Between a diver's buoyancy jacket and a metal back plate there must be room for the bladder to swell. This part holds that distance at each of two bolts.

- Distance from the jacket's flat cloth spine to the plate: 56 mm.
- One M8 bolt runs through the middle and pulls with up to 500 N.
- The plate is flat for 59 mm either side of the bolt and then bends away. It must not rock sideways about the bolts.
- The flat cloth field is 130 mm wide.
- It is used in sea water, must not trap air, and must drain on deck. Low mass matters.
- 40 a year.

Rocking decides the shape. A round spacer would let the plate tip about the bolt, so this one is a long oval, 120 × 40 mm, that backs the plate practically from bend to bend and still fits the 130 mm field.

A solid block would be heavy, so the oval is a shell of 2.5 mm walls with a cross of ribs and a 20 mm boss round the 9 mm bolt hole. The boss alone would carry 500 N on 250 mm², which is 2 MPa.

Such a hollow section, 56 mm high, is simple to sinter from PA12 powder and needs no tool at 40 a year. Plate and cloth close its ends, so a 14 mm hole runs through each half, across both outer walls and the long rib. All four cells flood and drain there.

CAD program (FreeCAD, mm):

```python
"""Harness spacer. Holds the back plate off the bladder; its width keeps the plate from rocking about the bolts."""

import FreeCAD as App
import Part
from FreeCAD import Vector

RIGHT, LEFT = -1, 1  # the diver's sides, as signs of x
SIDES = (RIGHT, LEFT)
CLEAR = {2.5: 2.9, 3: 3.4, 4: 4.5, 5: 5.5, 6: 6.6, 8: 9}  # clearance holes
PLATE_GAUGE = 4
STRIP_HALF = 60
STRIP_Y = 152
HARNESS_SPACER, SPACER_WALL, SPACER_BOSS_D = (2 * STRIP_HALF, 40), 2.5, 20  # it backs the strip from bend to bend
BACK_Y = 90
SPINE_T = 4
SPACER_L = STRIP_Y - PLATE_GAUGE - BACK_Y - SPINE_T / 2


def slot(length, width):
    r = width / 2
    c = length / 2 - r
    wire = Part.Wire([
        Part.LineSegment(Vector(-c, -r, 0), Vector(c, -r, 0)).toShape(),
        Part.Arc(Vector(c, -r, 0), Vector(c + r, 0, 0), Vector(c, r, 0)).toShape(),
        Part.LineSegment(Vector(c, r, 0), Vector(-c, r, 0)).toShape(),
        Part.Arc(Vector(-c, r, 0), Vector(-c - r, 0, 0), Vector(-c, -r, 0)).toShape(),
    ])
    return Part.Face(wire).extrude(Vector(0, 0, SPACER_L))


def rib(length, width):
    return Part.makeBox(length, width, SPACER_L, Vector(-length / 2, -width / 2, 0))


part = slot(*HARNESS_SPACER).cut(slot(*(size - 2 * SPACER_WALL for size in HARNESS_SPACER)))
part = part.multiFuse([
    rib(HARNESS_SPACER[0] - SPACER_WALL, SPACER_WALL),
    rib(SPACER_WALL, HARNESS_SPACER[1] - SPACER_WALL),
    Part.makeCylinder(SPACER_BOSS_D / 2, SPACER_L),
]).removeSplitter()
part = part.cut(Part.makeCylinder(CLEAR[8] / 2, SPACER_L))
for side in SIDES:
    start = Vector(side * HARNESS_SPACER[0] / 4, -HARNESS_SPACER[1] / 2, SPACER_L / 2)
    part = part.cut(Part.makeCylinder(7, HARNESS_SPACER[1], start, Vector(0, 1, 0)))  # it floods and drains here

result = part
Part.show(result)
```
